Balls in a server slide need spacing so that they carry the load where it falls. Heights are from the middle member's rib; lengths are from the rear faces of its front fins.

- Balls: 2.5 mm, two rows 21.8 mm apart, centres 1.6 mm up. With the slide out, the front balls carry 260 N and the rear ones 133 N.
- The cage travels 238 mm, half the inner member's stroke. The rear fins' faces are at 494 mm; both pairs stand 3.1 to 4.1 mm either side of the middle and should right a cage that has crept.
- With the slide out, stud heads are lowered across the upper row at 38 and 155 mm, their lowest face 3.2 mm up.
- A 5 mm wide tongue, 0.35 mm up, enters from the rear and comes forward to 132 mm.
- Other moving parts stay 1.2 mm up.
- The rib is flat to 5.7 mm either side of the middle; from 7.8 mm outward the middle member's floor lies 1.1 mm lower.
- The slide is handed; one cage should fit both. 200,000 a year.

With 494 mm between the fins and 238 mm of travel, 256 mm is left. I make the cage 254 mm long, so 1 mm remains at each end and the fins push a crept cage back into place.

It is a channel of 0.4 mm DC01, blanked, folded, pierced and zinc plated. Each side has 2.6 mm pockets at 4 mm pitch, six at the front and four at the rear, because the front carries twice as much: 260 / 6 = 43 N a ball.

The sides stand 3.4 mm above the rib, which would catch the stud heads by 0.2 mm. From 26 to 165 mm behind the cage's front end I lower them to 2.4 mm. Both sides are cut alike, so one cage fits either hand.

The web is open from 116 mm behind the front end to the rear end for the tongue, 9.6 mm wide. At the end it narrows to 6 mm, which still passes the tongue and leaves two ears to meet the fins. Ahead of that is a closed window between two 6 mm bridges.

The model, in FreeCAD:

```python
"""Inner cage.

The solid's y runs rearward from the cage's front end, which is 1 mm behind the front fins' rear faces when the slide is out.
The middle member's rib is at z = 3.8. FRONT_FINS, BLOCK_Y, REAR_FINS and INNER_CAGE_Y are places along the whole rail, shut.
"""

import FreeCAD as App
import Part
from FreeCAD import Vector

CAGE = 0.4
BALL = 2.5
BALL_Z = 5.4
INNER_ROW = 10.9
INNER_STROKE = 476


def mirrored(half):
    return [(-a, b) for a, b in reversed(half)] + half


FIN_L = 7
FRONT_FINS = 89
BLOCK_L = 18
BLOCK_Y = FRONT_FINS + FIN_L + INNER_STROKE
REAR_FINS = BLOCK_Y + BLOCK_L
POCKET, BALL_PITCH, CAGE_TOP, CAGE_LOW = 2.6, 4, 7.2, 6.2
INNER_CAGE_Y = FRONT_FINS + FIN_L + 1 + INNER_STROKE / 2  # at each end of the stroke the fins right a cage that has crept
CAGE_L = REAR_FINS - 1 - INNER_CAGE_Y
BALLS_Y = [y + i * BALL_PITCH for y, count in ((3, 6), (168, 4)) for i in range(count)]
BEND = 0.4  # inside radius
INNER_CAGE_SECTION = mirrored([(6.3, 4.15), (7.9, 3.0), (INNER_ROW, 3.0), (INNER_ROW, CAGE_TOP + 1)])  # trimmed to CAGE_TOP
CAGE_BRIDGE, CAGE_NOTCH_Y, CAGE_LANE, CAGE_EAR = 6, 116, 4.8, 3  # the cam's tongue runs in the notch; the ears at the notch's end meet the rear fins
CAGE_NOTCH = mirrored([(CAGE_LANE, CAGE_NOTCH_Y), (CAGE_LANE, CAGE_L - 9), (CAGE_EAR, CAGE_L - 5), (CAGE_EAR, CAGE_L + 1)])
CAGE_RELIEF = 26, 165  # here the flanges are low, to let the studs by


def prism(points, direction):
    """The closed polygon through the points, extruded."""
    return Part.Face(Part.makePolygon(points + points[:1])).extrude(direction)


def upright_edges(solid, y_min, y_max):
    """The edges along z that stand between two places in y."""
    return [e for e in solid.Edges if e.BoundBox.ZLength > 1 and y_min < e.CenterOfMass.y < y_max]


def ball_cage():
    """A bent strip, run along the rail, with a row of ball pockets in each flange."""
    along = Vector(0, CAGE_L, 0)
    core = prism([Vector(x, 0, z) for x, z in INNER_CAGE_SECTION], along)
    core = core.makeFillet(BEND + CAGE / 2, [e for e in core.Edges if e.BoundBox.YLength > 1])
    middle = min(core.Faces, key=lambda f: f.CenterOfMass.y).OuterWire
    outer = Part.Face(middle.makeOffset2D(CAGE / 2)).extrude(along)
    inner = Part.Face(middle.makeOffset2D(-CAGE / 2)).extrude(along)
    trim = Part.makeBox(30, CAGE_L + 2, 10, Vector(-15, -1, CAGE_TOP))
    strip = outer.cut(inner).cut(trim)
    pockets = [
        Part.makeCylinder(POCKET / 2, BALL, Vector(x - BALL / 2, y, BALL_Z), Vector(1, 0, 0))
        for x in (-INNER_ROW, INNER_ROW)
        for y in BALLS_Y
    ]
    return strip.cut(pockets)


window = Part.makeBox(2 * CAGE_LANE, CAGE_NOTCH_Y - 2 * CAGE_BRIDGE, CAGE_TOP, Vector(-CAGE_LANE, CAGE_BRIDGE, 0))
window = window.makeFillet(2, upright_edges(window, 0, CAGE_NOTCH_Y))

notch = prism([Vector(x, y, 0) for x, y in CAGE_NOTCH], Vector(0, 0, CAGE_TOP))
notch = notch.makeFillet(2, upright_edges(notch, CAGE_NOTCH_Y - 1, CAGE_NOTCH_Y + 1))
notch = notch.makeFillet(1, upright_edges(notch, CAGE_L - 10, CAGE_L - 4))

relief = Part.makeBox(30, CAGE_RELIEF[1] - CAGE_RELIEF[0], 10, Vector(-15, CAGE_RELIEF[0], CAGE_LOW))

result = ball_cage().cut(window).cut(notch).cut(relief)
Part.show(result)
```
